A folded sheet channel carries the nose of a linear actuator. This part keeps its two flanges apart where the channel is bolted into the housing.

Measured from the channel's centre plane, the flanges' inner faces lie at 34 mm on either side. At each end an M4 screw comes through the flange and reaches 6 mm past that face. The housing's side plates support the screws 30 mm outside the flanges. An 8 mm sleeve round each screw fills that gap. Its 6 mm pilot sits in the flange's hole and ends 0.2 mm short of the inner face. A 3 mm cable crosses underneath, with its top 4.5 mm below the screws' axis.

The nose loads each spacer position with up to 85 N across the axis, shared by both flanges. Indoor use. Each actuator has two, and we build eighteen actuators a year, so 36 pieces.

The length is given: 68 mm between the flanges. What remains is the section. The cable allows a radius below 4.5 mm, so I take 8 mm bar, which clears it by 0.5 mm and needs no turning on the outside.

Each flange brings 42 N at 30 mm from its support, a moment of 1.3 N m. At the tapped ends, where the bar is an 8 mm ring round a 4 mm hole, that is about 27 MPa. Aluminium 6061 carries it and is light.

The bar is faced on a lathe, so both ends are square and the flanges clamp flat. M4 holes run 12 mm deep from each end, twice the screw's reach, so the screw clamps before it bottoms. The rims have 0.4 mm chamfers. Round the flange's 6 mm hole, that leaves a seat 0.6 mm wide, or 12 mm². Tightened to 1 N m, each screw pulls with about 1.25 kN, which is 100 MPa on the seat; the moment would open the joint only below 0.85 kN.

The model, in CadQuery:

```python
"""Rail spacer, lying along z. One flange's inner face is at z = 0, the channel's centre plane at z = 34."""

import cadquery as cq

LEAD_IN = 0.4
SHEET_T = 2
SPACER_D, SPACER_THREAD = 8, 12
RAIL_Y = 36

d = SPACER_D
length = 2 * (RAIL_Y - SHEET_T)

result = (
    cq.Workplane("XY")
    .circle(d / 2)
    .extrude(length)
    .faces("|Z")
    .edges()
    .chamfer(LEAD_IN)
    .faces(">Z")
    .workplane()
    .hole(4, SPACER_THREAD)
    .faces("<Z")
    .workplane()
    .hole(4, SPACER_THREAD)
)
```
